- Lowers two of a drone's four motors so that overlapping propellers pass each other.
- Where they cross, the blades are 1.9 mm tall in all. At least 3 mm must stay free between them.
- Without the spacer, the lowest turning part is 7.9 mm above the ground; at least 2 mm must remain.
- Above: a 4 mm plate with a round pad 14 mm across and four M2 clearance holes on a 9 mm circle.
- Below: a motor base 13.6 mm across with four M2 threads on the same circle, 2.4 mm deep. The screws must not come out of them towards the coils.
- Screws are stocked in 8, 10 and 12 mm lengths.
- The motor gives up to 21 mN m and about 2 W of heat.
- 200 a year.

The height has a narrow window. The blades need 1.9 + 3 = 4.9 mm, and the ground allows 7.9 - 2 = 5.9 mm. The stock screws settle the rest: an M2 x 12 less 4 mm of plate and 2.4 mm of thread leaves 5.6 mm. A 10 mm screw would allow only 3.6 mm with full thread.

The disc is 14 mm across, the same as the pad above, so the motor base is supported nearly to its edge. Four 2.3 mm holes pass the screws, and there is a 4 mm hole in the middle. The outer edges have 0.3 mm chamfers.

The screws clamp straight through it, so I print it flat and solid. ASA keeps its shape under a warm motor.

The model, in build123d:

```python
"""Motor spacer."""

from build123d import *

DROP = 5.6  # one diagonal pair of rotors runs this much lower
M2_CLEAR = 2.3
MOTOR_PAD_R = 7
MOTOR_PCD = 9
LOW = (Align.CENTER, Align.CENTER, Align.MIN)

with BuildPart() as spacer:
    Cylinder(MOTOR_PAD_R, DROP, align=LOW)
    chamfer(spacer.edges().filter_by(GeomType.CIRCLE), 0.3)
    Hole(2)
    with PolarLocations(MOTOR_PCD / 2, 4):
        Hole(M2_CLEAR / 2)

result = spacer.part
```
